A log grapple's rotator shaft runs in two plain bearings, one in each housing, and 400 are needed a year. The ground, hardened shaft measures 64.96 mm and the housing's seat 75 mm over a length of 20 mm. Round the middle of that seat runs an oil gallery 5 mm wide, at up to 250 bar, which the bearing has to close. An off-centre load puts about 52 kN on one bearing while the shaft turns at no more than 20 turns a minute, in hydraulic oil.

Between its chamfers the bush bears on 65 × 18.6 mm, where 52 kN is 43 MPa. Phosphor bronze stands that at such a low speed and is kind to the shaft, and the motor's own oil lubricates it.

The gallery behind the bush settles the rest. Any feed hole or groove through the wall would let pressure oil escape to the shaft, so the bush is a plain closed ring with a 5 mm wall. On either side of the gallery, nearly 7 mm of press fit hold back most of the oil, but not all. An interference of 0.07 mm on 75 mm stresses the bronze, at 110,000 MPa, to about 100 MPa, and the wall then presses on its seat with 100 × 5 / 37.5, or some 14 MPa; on the two lands beside the gallery that is about 20 MPa. The oil has 25 MPa and creeps in between. As it falls to nothing at the ends, it averages 15 MPa over the bush, hardly more than the fit, and lifts the wall by only some 0.005 mm. Through such a gap, hot oil of 15 mPa s leaks at less than 0.1 l/min, into the motor's own oil round the shaft, where it does no harm.

It is turned to 75.07 mm outside and 65.07 mm inside. When it is pressed into its 75 mm seat, the bore closes to about 65 mm, which leaves 0.04 mm for the shaft. Chamfers of 0.7 mm on all edges guide it into the housing and the shaft into it.

CAD program (CadQuery, mm):

```python
"""Rotor bush. It runs in the motor's oil, and needs no groove."""

import cadquery as cq

JOURNAL = 65
PRESS = 0.07
ROTOR_BUSH_D = 75
ROTOR_BUSH_LENGTH = 20
BUSH_EDGE = 0.7

result = (
    cq.Workplane("XY")
    .circle((ROTOR_BUSH_D + PRESS) / 2)
    .circle((JOURNAL + PRESS) / 2)
    .extrude(ROTOR_BUSH_LENGTH)
    .faces("<Z or >Z")
    .edges()
    .chamfer(BUSH_EDGE)
)
```
